The neck of a syrup pump needs a closure round its moving stem that lets air in during use and seals when the pump is at rest or locked. Depths are from the collar face that holds it down. The neck's bore is 19.6 to 19.7 mm, with a supporting step 3 mm down, whose 18.6 mm opening narrows to 17.7 mm below. The stem is 12 mm across; raised, its 45° cone must seat with its 12.4 mm circle at 8.9 mm, and a 16 mm flange at 9.6 mm then needs something to strike. Locked, the head's 14.6 mm tip seals between 3.6 and 4.8 mm and ends at 5.4 mm; above it a 17.2 mm thread reaches down to 1.3 mm. Spring force is 10 N raised, with blows when the pump is let go dry. The neighbours are rigid PP. Quantity: 1,000,000 a year, food grade.

It has to seal against three hard PP surfaces, so the gland itself is the soft piece: one LDPE moulding. The outside is 0.3 mm tight in the neck and rests on the step, held down by the collar.

The upper bore clears the head's thread, then narrows to a 14.3 mm seat, 0.3 mm tight on the tip. Below, a sleeve guides the stem with a 12.4 mm bore. The 0.2 mm gap all round passes air through about 7.7 mm² while the stem moves.

The sleeve ends at 9.4 mm with a 45° mouth. The stem's cone seats there first, and the flange, 0.2 mm further on, strikes the sleeve's flat end instead of wedging it open. Repeated dry blows may still mark this end, so first samples should be checked for it.

The mould parts at the top rim, so no seam crosses the seals on the neck and the tip. The sleeve's mouth widens downward, so the core also meets the cavity side at the mouth's 12.4 mm circle. That seam runs round the inner edge of the cone's seat, where flash would hold the cone off: the two must shut off cleanly there, and first samples should be checked for it.

The model, in CadQuery:

```python
"""Gland. Soft plug that closes the neck under the collar. It guides the stem, and seals on the hub's tip or on the stem's cone.
The gland's heights are from the collar's top, 3.6 mm above the collar face that holds it down.
FLANGE_Z, FLANGE_TOP, NECK_TOP, COLLAR_Z and the z of neck_bore are from the underside of the pump's barrel."""

from math import radians, tan
import cadquery as cq

DRAFT, LONG_DRAFT = 1, 0.6  # degrees; the second on long cores
WALL = 1.2
PLAY = 0.2  # a side, where pieces run in each other or must click home
SOFT_GRIP = 0.3  # interference on the diameter, where soft LDPE seals on a hard piece
FLANGE_Z = 100
FLANGE_T = 1.5
NECK_BORE = 19.6
NECK_H = 10
KEY_H = 2
STEM_D = 12
COLLAR_T = 1.6
GLAND_SEAT, SLEEVE_L, SLEEVE_SEAT = 6.6, 13, 0.5  # depths of the neck's step and the sleeve's end; height of the sleeve's mouth
HUB_D = 14.8
HUB_L = 9
SEAL_D = 14.6
SEAL_L = 1.8
LOCK_D, LOCK_LEAD, LOCK_CREST, LOCK_FLANK = 17.2, 5, 0.65, 25
UNLOCK = 270
FLANGE_TOP = FLANGE_Z + FLANGE_T
NECK_TOP = FLANGE_TOP + NECK_H
COLLAR_Z = NECK_TOP + PLAY + COLLAR_T
LOCK_BORE, LOCK_ROOT, WELL = HUB_D + 2 * PLAY, LOCK_D + 2 * PLAY, COLLAR_T + KEY_H
LOCK_DEPTH = LOCK_LEAD * UNLOCK / 360 + LOCK_CREST + (LOCK_D - LOCK_BORE) / 2 * tan(radians(LOCK_FLANK))


def profile(*points):
    """Half a section of a round piece, through corners (diameter, height) or (diameter, height, radius)."""
    corners = [(d / 2, z) for d, z, *_ in points]
    section = cq.Sketch().polygon(corners + corners[:1])
    for d, z, radius in (point for point in points if len(point) == 3):
        section = section.vertices(cq.selectors.NearestToPointSelector((d / 2, z, 0))).fillet(radius).reset()
    return section


def taper(length, angle=LONG_DRAFT):
    """What a draft adds to a diameter over that length."""
    return 2 * length * tan(radians(angle))


def neck_bore(z):
    return NECK_BORE + taper(z - COLLAR_Z + GLAND_SEAT, DRAFT)


ledge, seal, floor = -LOCK_DEPTH - 0.5, SEAL_L - HUB_L, -HUB_L - 0.5
guide, seat = STEM_D + 2 * PLAY, SEAL_D - SOFT_GRIP
gland = (
    cq.Workplane("XZ")
    .placeSketch(profile(
        (LOCK_ROOT + 0.1, -WELL), (LOCK_ROOT, ledge, 0.2), (LOCK_BORE, ledge), (seat, seal), (seat - taper(seal - floor), floor),
        (guide + 0.1, floor), (guide, SLEEVE_SEAT - SLEEVE_L), (guide + 2 * SLEEVE_SEAT, -SLEEVE_L),
        (guide + 2 * WALL - 0.1, -SLEEVE_L), (guide + 2 * WALL, floor - WALL, 0.3), (seat + 2 * WALL - 0.1, floor - WALL, 0.3),
        (seat + 2 * WALL, -GLAND_SEAT, 0.5), (NECK_BORE - 0.2, -GLAND_SEAT), (NECK_BORE + SOFT_GRIP, 0.6 - GLAND_SEAT),
        (neck_bore(COLLAR_Z - WELL) + SOFT_GRIP, -WELL)))
    .revolve(360, (0, 0, 0), (0, 1, 0))
)

result = gland
```
